- Closes the open side of a fan impeller and leads the air into it. One per robot, 50,000 a year.
- Datum: the plane of the blades' free edges, measured downward from there.
- Impeller: PA6-GF30, 74 mm across, nine blades with edges 1.2 mm thick. Each follows an arc through radius 14 at 0°, 24.9 at -30° and 35.7 at -55°. They are to be welded in 0.4 mm deep.
- Below lies a fixed 2 mm plate, its top 2.4 mm down, with a 27.6 mm inlet hole. Little air may leak back through the gap there.
- 20,000 rpm, damp air.

It has to weld to the impeller, so it is moulded in the same glass-filled nylon. The body is a flat ring, 74 mm across and 1.6 thick, which runs 1.2 mm above the fixed plate.

Nine curved grooves, 0.4 mm deep, take the blades with 0.03 mm to spare on each side. They centre the ring and set its angle before the weld.

Air under pressure at the rim would run back beneath the ring to the inlet. A neck round the 24 mm eye therefore reaches 1.6 mm into the plate's hole and leaves a gap of at most half a millimetre all round. The eye's upper edge is rounded by 1 mm, where the air turns outward. The core forms eye and grooves in one straight pull.

The model, in build123d:

```python
"""Impeller shroud. z points up: the blades' free edges lie at z = 46.4, and the underside of the fixed plate at LID_Z."""

import math
from build123d import *

DUCT_TOP_Z = 41
GASKET_GAP = 1
LID_Z = DUCT_TOP_Z + GASKET_GAP
IMPELLER_D, EYE_D, BLADES, BLADE_T, BLADE_SWEEP = 74, 24, 9, 1.2, 55
SHROUD_Z = 45.2
DISC_T = 1.6
WELD_DEPTH = 0.4
CUT = Mode.SUBTRACT


def polar(r, angle):
    return r * math.cos(math.radians(angle)), r * math.sin(math.radians(angle))


def section(points, plane=Plane.XZ):
    """A closed outline; a third number rounds that corner."""
    with BuildSketch(plane) as sketch:
        Polygon(*[p[:2] for p in points], align=None)
        for p in points:
            if len(p) > 2:
                fillet(sketch.vertices().sort_by_distance((*p[:2], 0))[0], p[2])
    return sketch.sketch


def blades(thickness, z):
    """The backward-curved blades in plan."""
    inner, outer = EYE_D / 2 + 2, IMPELLER_D / 2 - 1.3
    with BuildSketch(Plane.XY.offset(z)) as plan:
        spine = Edge.make_three_point_arc(polar(inner, 0), polar((inner + outer) / 2, -0.55 * BLADE_SWEEP), polar(outer, -BLADE_SWEEP))
        with PolarLocations(0, BLADES):
            SlotArc(spine, thickness)
    return plan.sketch


top, r = SHROUD_Z + DISC_T, EYE_D / 2
with BuildPart() as shroud:
    revolve(section([(r - 0.1, LID_Z + 0.4), (r + 1.3, LID_Z + 0.4), (r + 1.4, SHROUD_Z), (IMPELLER_D / 2, SHROUD_Z), (IMPELLER_D / 2, top), (r, top, 1)]), Axis.Z)
    extrude(blades(BLADE_T + 0.06, top - WELD_DEPTH), amount=1, mode=CUT)

result = shroud.part
```
